We need the long wall that carries the hinges of a folding game case. One goes in each half, and both halves use the same wall.

Over its 1 mm leather cover a half is 510 mm long and 32.5 mm deep. At each end a 13 mm thick side wall meets this one, its outer face flush with the end. A 3 mm plywood floor lies flush with the underside.

Measured from mid-length and the covered rim, seen from outside, these enter the outer face:
- hinge screws, 2.5 mm, 9.75 mm deep: 135 and 157 mm to either side, 10 mm down
- foot screws, 2.2 mm, 9 mm deep: 178 mm left and 194 mm right, 24 mm down
- corner nails, 1.5 mm, 8 mm deep: 243.5 mm to either side, 21 mm down

A hard lift pulls each hinge screw straight out with up to 56 N. Indoor use; 600 a year.

The wall has to hold screws and locate three other boards, and nobody sees it. I choose beech, which holds a thread well, sawn to a planed strip and then routed and drilled.

It is 508 x 30.5 mm, the size of the half less its leather. At 13 mm thick it leaves over 3 mm of wood beyond the hinge screws, so no point reaches the lining.

Each end has a rebate 13 mm long and 8 mm deep. The side wall sits in it and is glued on two faces, and a 5 mm lip covers its end. A rebate 3 mm high and 8 mm deep takes the floor.

The leather must fold round the wall, so the long edges are rounded by 1 mm and the upright corners chamfered by 0.6 mm. The pilots are 1.7, 1.5 and 1.1 mm, about 0.7 of each screw or nail. They run right through, since both faces get covered.

The model, in CadQuery:

```python
"""Rear wall, lying on its outer face: Y up from the covered rim, X from mid-length to the left as seen from outside."""

import cadquery as cq

LENGTH, DEPTH, WALL = 510, 32.5, 15
SKIN = 1
ARRIS = 0.6
WALL_T, WALL_H = WALL - 2 * SKIN, DEPTH - 2 * SKIN  # wooden core
FLOOR_T, LIP = 3, 5  # plywood floor, and what the rebates leave of a wall
GUARD_PIN = 11.5
NAIL_PILOT = 1.1
HINGE_X = 146
HINGE_SCREWS = [(-11, -10), (11, -10)]
HINGE_PILOT = 1.7
FOOT_SPOTS = [(-178, -24), (194, -24)]  # on each rear wall
SCREW_PILOT = 1.5
REAR_PILOTS = {HINGE_PILOT: [(side * HINGE_X + x, y) for side in (-1, 1) for x, y in HINGE_SCREWS], SCREW_PILOT: FOOT_SPOTS}
GUARD_SPOTS = [(way * (LENGTH / 2 - GUARD_PIN), GUARD_PIN - DEPTH) for way in (-1, 1)]
length = LENGTH - 2 * SKIN

blank = cq.Workplane("XY", origin=(0, -DEPTH / 2, 0)).box(length, WALL_H, WALL_T, centered=(True, True, False))
floor_rebate = cq.Workplane("XY", origin=(0, SKIN - DEPTH, LIP)).rect(length, 2 * FLOOR_T).extrude(WALL_T)
end_rebates = cq.Workplane("XY", origin=(0, -DEPTH / 2, LIP)).rarray(length, 1, 2, 1).rect(2 * WALL_T, DEPTH).extrude(WALL_T)
arrises = cq.Workplane("XZ").rarray(length, 1, 2, 1).polygon(4, 2 * ARRIS).extrude(DEPTH)

part = (
    blank.edges("|X").fillet(SKIN)
    .cut(floor_rebate)
    .cut(end_rebates)
    .intersect(blank.edges("|Z").fillet(SKIN))
    .cut(arrises)
)

for d, spots in *REAR_PILOTS.items(), (NAIL_PILOT, GUARD_SPOTS):
    part = part.cut(cq.Workplane("XY").pushPoints([(-x, y) for x, y in spots]).circle(d / 2).extrude(WALL_T))

result = part
```
